Inside a toy oven a child sets down pans and baking, so the oven needs a shelf at mid-height.

- It slides in from behind, between two partitions 248 mm apart. Each has a groove 4.5 mm wide and 5 mm deep.
- Depths are from the cabinet's front plane. The grooves start at 93 mm and run out at the rear. The back panel, fitted afterwards, has its face at 270.5 mm.
- The shut door and its fittings reach back to 16 mm.
- A door stay on each partition sweeps a space 11 mm wide, back to 89 mm, at the shelf's level.
- Load: 30 N anywhere, including the front edge.
- Dry indoor use.
- One in each kitchen, 20,000 kitchens a year.

The grooves call for a thin, stiff sheet, so I use 4 mm plywood, routed and painted white. It is 257 mm wide, which puts 4.5 mm into each groove and leaves 0.5 mm at each side for sliding.

From front to back it measures 245 mm. It begins 25 mm behind the front plane, clear of the door, and ends 0.5 mm short of the back panel.

The stays decide the shape. Each front corner has a notch 16 mm wide and 70 mm deep. That leaves 11.5 mm free beside the partition, back to 95 mm. The notches' inner corners have a 4 mm radius for the cutter.

The front 70 mm therefore overhangs the grooves. With 30 N at its edge, 30 × 70 over 225 × 4² / 6 gives 3.5 MPa, which is low for plywood.

CAD program (FreeCAD, mm):

```python
"""Oven shelf, drawn from its own front left corner: y = 0 lies 25 mm behind the cabinet's front plane."""

import FreeCAD as App
import Part
from FreeCAD import Vector

T = 12
GROOVE_DEEP, PLAY = 5, 0.5
LEFT_WALL_X, RIGHT_WALL_X = 226, 486
OVEN_X = LEFT_WALL_X + T
OVEN_W = RIGHT_WALL_X - OVEN_X
BACK_T, BACK_Y = 3, 272
OVEN_SHELF_Y = 25
OVEN_SHELF_T = 4
INSIDE_D = BACK_Y - BACK_T / 2 - PLAY
NOTCH_W, NOTCH_D = 16, 70  # in the oven shelf, for the stays

width = OVEN_W + 2 * (GROOVE_DEEP - PLAY)
notches = []
for x in (0, width):
    notch = Part.makeBox(2 * NOTCH_W, 2 * NOTCH_D, OVEN_SHELF_T, Vector(x - NOTCH_W, -NOTCH_D, 0))
    upright = [e for e in notch.Edges if e.BoundBox.ZLength > OVEN_SHELF_T / 2]
    notches.append(notch.makeFillet(4, upright))

shelf = Part.makeBox(width, INSIDE_D - OVEN_SHELF_Y, OVEN_SHELF_T)
for notch in notches:
    shelf = shelf.cut(notch)

result = shelf
Part.show(result)
```
